- Side outlet of a high-vacuum pump, to which the backing line is clamped.
- Datum: centre of the mounting face on the pump's base; distances outward.
- Base: 39 mm gas bore; 43 mm counterbore, 4.5 mm deep; 49.6 mm seal counterbore, 1.9 mm deep, for a 43 × 2.5 mm O-ring with no inner wall.
- Threads: four M6, 26 mm to either side and 17 mm above and below centre.
- Outer end: KF40, 55 mm across, rim 3 mm, back at 15°, recess 41.2 × 2.5 mm.
- Room: the pump's housing overhangs 28 mm above centre, out to 7 mm. A ledge lies 28 mm below centre. All but the hose stays within 86 mm.
- The clamp and a straight hexagon key need access.
- Load: 200 N downward at the outer end.
- Gas: chlorine and fluorine compounds, at 70 °C or more.
- Make 400 a year.

A clamped vacuum flange needs a hard, clean sealing face that stands up to the process gas, so I turn the stub from stainless 304 and passivate it.

It is 42 mm long. The housing's overhang ends at 7 mm and the flange's sloping back starts at 37.6 mm, which leaves about 30 mm for the clamp. The same space lets the screws in from the side, behind the flange. Their centres lie 31 mm from the axis, so a 5 mm key just passes the 27.5 mm rim.

The foot is 74 mm across and 6 mm thick. Two flats bring its height to 54 mm, 1 mm clear of housing and ledge.

A 42.84 mm spigot, 4 mm long, centres the stub and gives the O-ring its inner wall.

The bore stays at 39 mm, the same as in the base. With a 44.5 mm outside, the 200 N load bends the tube at the foot to 200 × 36 / 3,550 = 2 MPa.

The model, in OpenSCAD:

```openscad
// Foreline stub. z points outward and y up. The model starts at the spigot's end, so the mounting face lies at z = 4.

$fn = 128;

eps = 0.01;

CLEAR_M6 = 6.6;
SLIP = 0.16;

STUB_L = 42;
STUB_D = 44.5;
STUB_BORE = 39;
STUB_FOOT_D = 74;
STUB_FOOT_H = 6;
STUB_FLATS = 54;
KF_D = 55;
KF_RIM = 3;
KF_RECESS_D = 41.2;
KF_RECESS_H = 2.5;
KF_BACK = 15;
STUB_SPIGOT_D = 43;
STUB_SPIGOT_H = 4;
STUB_BOLTS = [for (x = [-26, 26], y = [-17, 17]) [x, y]];

// Half section, with z = 0 at the underside of the foot
module section() {
    neck_top = STUB_L - KF_RIM - (KF_D - STUB_D) / 2 * tan(KF_BACK);

    polygon([
        // outside, upward
        [(STUB_SPIGOT_D - SLIP) / 2, -STUB_SPIGOT_H],
        [(STUB_SPIGOT_D - SLIP) / 2, 0],
        [STUB_FOOT_D / 2, 0],
        [STUB_FOOT_D / 2, STUB_FOOT_H],
        [STUB_D / 2, STUB_FOOT_H],
        [STUB_D / 2, neck_top],
        [KF_D / 2, STUB_L - KF_RIM],
        [KF_D / 2, STUB_L],
        // bore, downward
        [KF_RECESS_D / 2, STUB_L],
        [KF_RECESS_D / 2, STUB_L - KF_RECESS_H],
        [STUB_BORE / 2, STUB_L - KF_RECESS_H],
        [STUB_BORE / 2, -STUB_SPIGOT_H]
    ]);
}

module flats() {
    for (side = [-1, 1])
        translate([0, side * (STUB_FLATS / 2 + 10), STUB_FOOT_H / 2])
            cube([STUB_FOOT_D, 20, STUB_FOOT_H + 2 * eps], center = true);
}

module bolt_holes() {
    for (p = STUB_BOLTS)
        translate([p[0], p[1], -eps])
            cylinder(d = CLEAR_M6, h = STUB_FOOT_H + 2 * eps);
}

translate([0, 0, STUB_SPIGOT_H])
    difference() {
        rotate_extrude() section();
        flats();
        bolt_holes();
    }
```
